This part hangs a standard hobby servo under a robot arm's stand, output upward. The output axis is the datum. Four M3 stand-offs, 5.5 across flats, come down from above at 22 mm from the axis in both directions.

The servo's case is 40.4 x 20, its middle 10.1 mm to the +x side of the axis. Its ears are 54.5 over both ends, with four holes on 49.5 x 10 about the case's middle. Each ear has a rib 1.5 wide and up to 1.5 high along the centreline, on the output side.

The servo gives torque only, 0.4 N m at stall, and hangs with its coupling at under 100 g. There's room to 50 mm from the axis in x and y. Students should be able to see the servo. We need ten a year, for dry rooms.

At stall each stand-off sees only 0.4 / (4 x 0.031) = 3.2 N, so 3 mm see-through smoked acrylic is plenty, and the servo stays in view. The laser cuts the whole plate in one go.

The servo comes up from below and its ears bear on the underside. Its window is 40.9 x 20.5, a quarter of a millimetre clear all round. The ribs would hold the ears off the sheet, so a slot 2.5 wide and 56 long over both ends runs out from the window and takes them.

The case lies to one side of its output, and the outline follows: from 28 mm on the short side to 44 on the long side, and 56 wide. That leaves 4.3 mm of sheet outside the stand-off holes and 5.9 beyond the rib slot. All eight holes are 3.4 mm, which gives M3 screws some room to bring the servo into line.

The part in build123d (millimetres):

```python
"""Servo plate."""

from types import SimpleNamespace
from build123d import *

THIN = 3
CORNER = 1.5  # radius of the plates' free corners
M3_CLEAR = 3.4
M3, M2 = 3, 2
STANDARD = SimpleNamespace(  # standard-size hobby servo, 25-tooth spline
    length=40.4, width=20, ears=54.5, ear_t=2.5, hole_pitch=49.5, hole_rows=(-5, 5), hole=4.4, up=10, down=26.7, nose=10.1,
    boss=13, boss_h=1.6, cover=10, spline=5.9, teeth=25, spline_h=3.8, screw=M3, wire=1.3,
    hub=9, arms=4, reach=15, arm_w=6, arm_t=2.5, horn_r=11.5, spare_r=(6.5, 9), rib=1.5, boot=1.5)
MICRO = SimpleNamespace(  # 9 g micro servo, 21-tooth spline
    length=22.8, width=12.2, ears=32.3, ear_t=2.5, hole_pitch=27.8, hole_rows=(0,), hole=2.2, up=6.8, down=15.9, nose=6.1,
    boss=11.6, boss_h=4, cover=5.6, spline=4.8, teeth=21, spline_h=3, screw=M2, wire=1.1,
    hub=6.8, arms=2, reach=7.5, arm_w=4.4, arm_t=1.5, horn_r=5.5, spare_r=(), rib=0, boot=0)
WINDOW_PLAY = 0.5
RIB_SLOT_W = 2.5  # in both ends of a standard servo's window: takes the rib, so that the ear lies flat on the plate
HORN_CAP = 1.2  # a horn's wall over the spline's end
for servo in (STANDARD, MICRO):
    servo.middle = servo.nose - servo.length / 2
    servo.tip = servo.up + servo.boss_h + servo.spline_h
    servo.face = servo.tip + HORN_CAP  # the horn's outer face
    servo.ear_holes = [(servo.middle + side * servo.hole_pitch / 2, y) for side in (-1, 1) for y in servo.hole_rows]
POST_PITCH = 44
POSTS = [(x * POST_PITCH / 2, y * POST_PITCH / 2) for x in (-1, 1) for y in (-1, 1)]
SERVO_PLATE_X, SERVO_PLATE_W = (-28, 44), 56


def patch(x0, x1, y0, y1, mode=Mode.ADD):
    """A rectangle between its edges."""
    with Locations(((x0 + x1) / 2, (y0 + y1) / 2)):
        Rectangle(abs(x1 - x0), abs(y1 - y0), mode=mode)


def holes(places, d):
    with Locations(*places):
        Circle(d / 2, mode=Mode.SUBTRACT)


def servo_seat(servo, at, turn, hole):
    """The window and the ear holes for a servo whose output lies at `at`."""
    with Locations(Location((*at, 0), turn)):
        with Locations((servo.middle, 0)):
            Rectangle(servo.length + WINDOW_PLAY, servo.width + WINDOW_PLAY, mode=Mode.SUBTRACT)
            if servo.rib:
                SlotOverall(servo.ears + servo.rib, RIB_SLOT_W, mode=Mode.SUBTRACT)
        holes(servo.ear_holes, hole)


with BuildPart() as plate:
    with BuildSketch() as outline:
        patch(*SERVO_PLATE_X, -SERVO_PLATE_W / 2, SERVO_PLATE_W / 2)
        fillet(outline.vertices(), CORNER)
        servo_seat(STANDARD, (0, 0), 180, M3_CLEAR)
        holes(POSTS, M3_CLEAR)
    extrude(amount=THIN)

result = plate.part
```
